Three identical members hold the two sides of a delivery robot's steel frame together at the top, at its front, middle and rear, between posts whose facing sides are 514 mm apart and whose tops set the level; the end posts are 25 mm square. At the front and rear, a skin's 2 mm flange slides in horizontally on top of the member under a closed roof, and is held by M4 screws 150 mm each side of the middle that can only be driven from below, into nuts on the flange; an angle is also held down on top by M4 screws from above, 30 mm each side of the middle. Lashed in a van, the laden robot may put 920 N along one member; 300 a year.

A 25 x 25 x 2 mm tube matches the end posts, so its faces weld flush with theirs. S235 is ample: 920 N on the drilled section of about 148 mm² is 6 MPa. The tube is sawn to 514 mm.

The skin's screws decide the holes. At ±150 mm the lower wall has a 9 mm hole, which passes an M4 button head of 7.6 mm, and the upper wall has 5.5 mm. The head bears inside on the upper wall, so tightening doesn't squeeze the tube, and a screw only 8 mm long reaches the nut.

At ±30 mm the upper wall has 6 mm holes for M4 rivet nuts, countersunk to 7 mm so that nothing stands up under the angle. The middle tie needs none of these holes, but gets them too: one drilling jig and one stock item cost less than a second version.

The part in CadQuery (millimetres):

```python
"""Top tie."""

import cadquery as cq

CLEAR = {3: 3.4, 4: 4.5, 5: 5.5, 6: 6.6, 8: 9, 10: 11}  # ISO 273 clearance holes
HEAD_HOLE = 9  # in a tube's near wall, so that an M4 head bears on the far one
SQUARE, TUBE_WALL, TUBE_R = 25, 2, 3
INNER = 257
SMALL_NUT = 6  # hole for an M4 rivet nut
RIVET_HEAD = {SMALL_NUT: 7}
TIE_SCREW_Y, SUPPORT_SCREW_Y = (-150, 150), (-30, 30)

bore = SQUARE - 2 * TUBE_WALL
inside = cq.Workplane("XY").box(bore, 2 * INNER, bore).edges("|Y").fillet(TUBE_R - TUBE_WALL)

result = (
    cq.Workplane("XY")
    .box(SQUARE, 2 * INNER, SQUARE)
    .edges("|Y")
    .fillet(TUBE_R)
    .cut(inside)
    .faces(">Z")
    .workplane(origin=(0, 0, 0))
    .pushPoints([(0, y) for y in SUPPORT_SCREW_Y])
    .cskHole(SMALL_NUT, RIVET_HEAD[SMALL_NUT], 90, depth=TUBE_WALL + 1)
    .faces(">Z")
    .workplane(origin=(0, 0, 0))
    .pushPoints([(0, y) for y in TIE_SCREW_Y])
    .hole(CLEAR[5], TUBE_WALL + 1)
    .faces("<Z")
    .workplane(origin=(0, 0, 0))
    .pushPoints([(0, y) for y in TIE_SCREW_Y])
    .hole(HEAD_HOLE, TUBE_WALL + 1)
)
```
